This is the fixed base under a removable e-bike battery. It takes the lock's bolt and houses the output contacts. Datum: centreline on the frame's face, x running aft from the pack's nose.

- An aluminium rail lies on it from x = 57.5 to 289.5. Its underside is at z = 4 out to y = ±20, and a keel 18 wide reaches the frame. M3 screws come up at x = 63.5, 173.5 and 283.5, y = ±16. The rail's front end has a slot 22 wide and 18 deep.
- The bolt, 9.85 in diameter, drops to z = 4 at x = 39 and bears 94 N lengthwise.
- The pack leaves room 45.8 wide, 8.5 high from x = 20 and 21.8 high aft of x = 318, where its step stops.
- Five blades on a carrier 3 x 41.6 x 10.5 stand at x = 321, top at z = 19. A 2.5 lid covers them. Three 2.9 tapping screws hold it from below, at x = 332, y = 0 and at x = 357, y = ±16; its posts end at z = 6.
- The cord grip snaps into a hole of 15.9 with 14.3 flats, at z = 10 in the tail.

Rain gets in. We need 30,000 a year.

The piece is long, ribbed and loaded at one end, so I mould it in glass-filled nylon V0. It runs from x = 23 to 366 and is 45 wide.

The nose is 8.2 high. Its underside is cored to a 2.5 top with 1.4 ribs, which avoids a thick lump. The bolt's socket stands in a ring among those ribs and is 10.6 wide at its floor, which leaves the bolt 0.4 on each side. Fore and aft, 0.4 would be too little: the pack's stop is 279 aft of the bolt, and a scatter of 0.1% in each of the two mouldings adds up to 0.56, which could block the bolt. So the socket and its ring reach 0.6 further both fore and aft: the socket is 11.8 long and leaves the bolt 1.0 at each end. Its bearing stress is 94 / (9.85 x 3.4), about 3 MPa. The nose continues as a full-height tongue 21.4 wide into the rail's slot, because the bolt pulls 24.5 ahead of the first screws.

Under the rail the base is only 4 thick. Pockets 1.8 deep take the M3 heads, 1.65 high, clear of the frame.

The contact housing has 2.8 walls and rises to 19. A slot holds the blade carrier, with two ribs behind it to take the docking push. A 3 mm hole in the floor drains the rain. It opens flat on the frame, which alone would shut it, so a groove 3 wide and 1.2 deep runs along the underside, from the hole out through the tail. The bolt's socket has its own drain, as ice in it would block the bolt: a 3 mm hole through its floor, right at the aft edge, because a downtube falls aft and a hole in the middle would leave a puddle under the bolt. From that hole a like groove slants aft and out through the side, just ahead of the cross wall at x = 55.3, so that the pocket it crosses drains too.

CAD program (CadQuery, mm):

```python
"""Cradle."""

from math import radians, tan
import cadquery as cq

DRAFT, RIB_DRAFT, FIT = 1, 0.6, 0.3
LENGTH = 368
HALF = 47
WALL = 2.5
LOCK_X = 39
CLEAR = 3.2
WELL_D = 6.5
WELL_FLOOR = 3
TRAVEL = 26
STEP_X = 318
WINDOW_X = STEP_X - WALL
RAIL_L = 232
RAIL_H = 8.2
RAIL_T = 3
TROUGH = 12
ROOT_HALF, ROOT_Z = 20, 4  # the flanges are thicker where they are tapped
RAIL_X = WINDOW_X - TRAVEL - RAIL_L / 2
FORK_X, FORK_L, FORK_W, FORK_R = RAIL_X - RAIL_L / 2, 18, 22, 7  # the rail's forked end carries the cradle's nose
RAIL_SCREWS = (110, 32)
CRADLE_X, CRADLE_HALF, HOUSING_Z, HOUSING_WALL = (23, 366), 22.5, 19, 2.8
RIB_PITCH, RAIL_SCREW_Z = RAIL_SCREWS[0] / 5, 1.8
COVER_SCREWS, COVER_POST_Z = [(332, 0), (357, -16), (357, 16)], 6
BUSH_Z = 10
BUSH_D = 15.9
BUSH_FLATS = 14.3
CONTACT_PITCH = 9
BLADE_X = STEP_X + 10
PLATE = (3, 41.6, 10.5)
PLATE_AHEAD = 7
BOLT_D = 10
BOLT_REACH = 0.6  # the socket is longer by this both fore and aft, for scatter between bolt and stop
DRAIN_D, DRAIN_DEPTH = 3, 1.2
HOUSING_X = (STEP_X + CRADLE_X[1]) / 2


def slope(degrees):
    return tan(radians(degrees))


def cones(points, d, height, z=0, draft=DRAFT):
    """Drafted pins or holes, d across at the foot."""
    cone = cq.Solid.makeCone(d / 2, d / 2 - height * slope(draft), height)
    return cq.Workplane("XY", origin=(0, 0, z)).pushPoints(points).eachpoint(lambda loc: cone.moved(loc))


def downward(x, z):
    return cq.Workplane(cq.Plane((x, 0, z), (1, 0, 0), (0, 0, -1)))


def housing_room():
    height = HOUSING_Z - WALL
    grow = height * slope(DRAFT)
    room = (
        cq.Sketch()
        .rect(
            CRADLE_X[1] - STEP_X - 2 * HOUSING_WALL + 2 * grow,
            2 * (CRADLE_HALF - HOUSING_WALL) + 2 * grow,
        )
        .vertices()
        .fillet(0.5 + grow)
        .reset()
    )
    return downward(HOUSING_X, HOUSING_Z).placeSketch(room).extrude(height, taper=DRAFT)


def bush_hole():
    centre = (CRADLE_X[1], 0, BUSH_Z)
    flats = cq.Workplane("XY", origin=centre).box(2 * HOUSING_WALL, BUSH_D, BUSH_FLATS)
    return (
        cq.Workplane("YZ", origin=centre)
        .circle(BUSH_D / 2)
        .extrude(HOUSING_WALL, both=True)
        .intersect(flats)
    )


def drain(x, angle=0):
    """A hole through the floor, and a groove that leads from it along the underside and out."""
    groove = cq.Workplane("XY").box(HALF, DRAIN_D, DRAIN_DEPTH, centered=(False, True, False))
    return (
        cq.Workplane("XY")
        .circle(DRAIN_D / 2)
        .extrude(WALL)
        .union(groove)
        .rotate((0, 0, 0), (0, 0, 1), angle)
        .translate((x, 0, 0))
    )


def outline(x0, x1, half, radius):
    """A rectangle from x0 to x1, rounded at the x0 end."""
    return (
        cq.Sketch()
        .push([((x0 + x1) / 2, 0)])
        .rect(x1 - x0, 2 * half)
        .reset()
        .vertices("<X")
        .fillet(radius)
        .reset()
    )


def nose_root(inset):
    """The nose runs on at its full height into the rail's fork."""
    return (
        cq.Sketch()
        .push([(FORK_X, 0)])
        .rect(2 * (FORK_L - inset), FORK_W - 2 * inset)
        .reset()
        .vertices()
        .fillet(FORK_R - inset)
        .reset()
    )


def nose_pockets():
    # they leave a grid of ribs round the bolt's socket
    front = (
        outline(CRADLE_X[0] + 2, FORK_X - 2.2, CRADLE_HALF - 2, 4)
        .push([(LOCK_X, 0)])
        .slot(2 * BOLT_REACH, BOLT_D + 5, mode="s")
        .rect(LENGTH, 1.4, mode="s")
        .rect(1.4, 2 * HALF, mode="s")
        .reset()
        .clean()
    )
    root = (
        nose_root(FIT + 2)
        .rect(2 * (LOCK_X + 17 + 0.7), 2 * HALF, mode="s")
        .rect(LENGTH, 1.4, mode="s")
        .clean()
    )
    height = RAIL_H - WALL
    return (
        cq.Workplane("XY")
        .placeSketch(front)
        .extrude(height, taper=DRAFT)
        .union(cq.Workplane("XY").placeSketch(root).extrude(height, taper=DRAFT))
    )


def rail_pockets():
    return (
        cq.Workplane("XY", origin=(RAIL_X + RIB_PITCH / 2, 0, 0))
        .rarray(RIB_PITCH, RAIL_SCREWS[1], 12, 2)
        .rect(RIB_PITCH - 1.6, 9)
        .extrude(RAIL_SCREW_Z)
        .edges("|Z")
        .fillet(1)
        .cut(cq.Workplane("XY").box(2 * FORK_X + 2, 2 * HALF, 4 * RAIL_SCREW_Z))
    )


deck = RAIL_H - RAIL_T - FIT
cradle = (
    cq.Workplane("XY")
    .placeSketch(outline(*CRADLE_X, CRADLE_HALF, 6))
    .extrude(RAIL_H, taper=DRAFT)
)
cradle = cradle.cut(
    cq.Workplane("XY", origin=(FORK_X - 0.2, 0, deck))
    .box(LENGTH, 2 * HALF, RAIL_H, centered=(False, True, False))
)
# seat of the rail
cradle = cradle.cut(
    cq.Workplane("XY", origin=(RAIL_X, 0, ROOT_Z))
    .box(RAIL_L + 0.4, 2 * (ROOT_HALF + FIT), RAIL_H, centered=(True, True, False))
)
# the rail's trough reaches through to the frame
cradle = cradle.cut(
    downward(RAIL_X, deck)
    .rect(RAIL_L + 0.4, TROUGH + 2 * RAIL_T + 1.2)
    .extrude(deck, taper=DRAFT)
)
cradle = cradle.cut(
    downward(RAIL_X, deck)
    .rarray(*RAIL_SCREWS, 3, 2)
    .circle(3.5 / 2)
    .extrude(deck, taper=DRAFT)
)
cradle = cradle.union(
    cq.Workplane("XY").placeSketch(nose_root(FIT)).extrude(RAIL_H, taper=DRAFT)
)
# contact housing
cradle = cradle.union(
    cq.Workplane("XY", origin=(HOUSING_X, 0, 0))
    .rect(CRADLE_X[1] - STEP_X, 2 * CRADLE_HALF)
    .extrude(HOUSING_Z, taper=DRAFT)
)
cradle = cradle.cut(housing_room()).cut(bush_hole())
# back the blade plate
cradle = cradle.union(
    cq.Workplane("XY", origin=(BLADE_X - PLATE_AHEAD + 2, 0, WALL))
    .rarray(1, CONTACT_PITCH, 1, 2)
    .rect(7, 2)
    .extrude(HOUSING_Z - WALL, taper=RIB_DRAFT)
)
# the cover shuts the plate in this slot
widen = 2 * PLATE[2] * slope(RIB_DRAFT)
cradle = cradle.cut(
    downward(BLADE_X - PLATE_AHEAD, HOUSING_Z)
    .rect(PLATE[0] + widen, PLATE[1] + widen)
    .extrude(PLATE[2], taper=RIB_DRAFT)
)
cradle = cradle.cut(
    downward(STEP_X, HOUSING_Z)
    .rect(2 * WALL, PLATE[1] - 2.4)
    .extrude(PLATE[2] - 2, taper=RIB_DRAFT)
)
# drain, out through the tail
cradle = cradle.cut(drain(CRADLE_X[1] - HOUSING_WALL - 2))
cradle = cradle.union(cones(COVER_SCREWS, WELL_D + 3.5, COVER_POST_Z))
cradle = cradle.cut(
    cq.Workplane("XY").pushPoints(COVER_SCREWS).circle(CLEAR / 2).extrude(COVER_POST_Z, both=True)
)
cradle = cradle.cut(nose_pockets()).cut(rail_pockets())
cradle = cradle.cut(
    cq.Workplane("XY", origin=(STEP_X - TRAVEL / 2, 0, 0))
    .rect(TRAVEL - 1, 19)
    .extrude(RAIL_SCREW_Z)
    .edges("|Z")
    .fillet(1)
)
cradle = cradle.cut(cones(COVER_SCREWS, WELL_D, COVER_POST_Z - WELL_FLOOR))
# socket for the bolt
cradle = cradle.cut(
    cq.Workplane("XY", origin=(LOCK_X, 0, WALL))
    .slot2D(BOLT_D + 0.6 + 2 * BOLT_REACH, BOLT_D + 0.6)
    .extrude(RAIL_H, taper=-DRAFT)
)
# its drain, at the aft edge of its floor and out through the side, just ahead of the cross wall
cradle = cradle.cut(drain(LOCK_X + 4.2, 63.5))

result = cradle
```
